On a CT scanner's turntable, light specimens stand on a hollow plastic post. This part joins the post to the table's three-jaw chuck. Heights are from the chuck's face, on its axis.

- Chuck: 250 mm across, with an 80 mm bore. Three jaws at 120° close inward on a round stem; they reach from 16 mm below the face to 30 mm above it, and can be set for a stem that enters the bore.
- Post: 67.8 mm outside, 56 mm inside, 130 mm long, upright on the axis, with its lower end at 60 mm.
- The post must lock against turning and lift out for exchange, using a hand tool.
- Load: 1 kg of specimen plus the post, turning at 10 rpm.
- Stay below 100 mm, where tube and hoses pass, and inside the chuck's diameter.
- It must not scratch the post as that slides in, and should scatter few X-rays.
- Dry room at 20 °C; ten a year.

The jaws set the lower half. A 75 mm stem enters the 80 mm bore and runs from 16 mm below the face to 30 mm above it, so the jaws grip over 45 of their 46 mm, all but the stem's chamfer. Above them the body steps out to a shoulder that rests on the jaw tops and sets the height.

The post's end belongs at 60 mm. A 68 mm socket, 30 mm deep, puts the top at 90 mm, under the 100 mm limit, and leaves the post 0.2 mm of play. A radial M8 thread at half the socket's depth takes a 20 mm set screw. Outside the thread the hole opens to 9 mm, so the screw sinks well below the surface.

Acetal turns cleanly, is kind to the post and scatters less than metal. All the round surfaces are turned from rod; only the screw hole is drilled and tapped afterwards. The head is 150 mm across, and a 25 mm bore runs right through.

The model, in CadQuery:

```python
"""Sample holder."""

import cadquery as cq

METRIC_CLEAR = {8: 9}  # ISO 273
LEAD_IN = 0.5

CHUCK_JAW_H = 30
CHUCK_SLOT = 16

HOLDER_STEM = 75
HOLDER_D = 150
HOLDER_HEIGHT = 90
HOLDER_BEVEL = 14
HOLDER_SOCKET = 30
HOLDER_BORE = 25
HOLDER_SCREW = (8, 20)

POST_D = 68


def holder_wall():
    """(diameter, height) corners of the outside."""
    return [
        (HOLDER_STEM - 2, -CHUCK_SLOT),
        (HOLDER_STEM, 1 - CHUCK_SLOT),
        (HOLDER_STEM, CHUCK_JAW_H),
        (HOLDER_D - 2 * HOLDER_BEVEL, CHUCK_JAW_H),
        (HOLDER_D, CHUCK_JAW_H + HOLDER_BEVEL),
        (HOLDER_D, HOLDER_HEIGHT - 1),
        (HOLDER_D - 2, HOLDER_HEIGHT),
    ]


profile = [(0, -CHUCK_SLOT), *holder_wall(), (0, HOLDER_HEIGHT)]
holder = (
    cq.Workplane("XZ")
    .polyline([(d / 2, z) for d, z in profile])
    .close()
    .revolve(360, (0, 0, 0), (0, 1, 0))
)

# socket with its lead-in, and the through bore
holder = holder.faces(">Z").workplane().hole(POST_D, HOLDER_SOCKET)
holder = holder.faces(">Z").edges(cq.selectors.RadiusNthSelector(0)).chamfer(LEAD_IN)
holder = holder.faces(">Z").workplane().hole(HOLDER_BORE)

size, length = HOLDER_SCREW
clear_start = POST_D / 2 + length
radial = cq.Workplane("XZ", origin=(0, 0, HOLDER_HEIGHT - HOLDER_SOCKET / 2))
holder = holder.cut(radial.circle(size / 2).extrude(-HOLDER_D / 2))  # set screw
holder = holder.cut(
    radial.workplane(offset=-clear_start)
    .circle(METRIC_CLEAR[size] / 2)
    .extrude(clear_start - HOLDER_D / 2)
)

result = holder
```
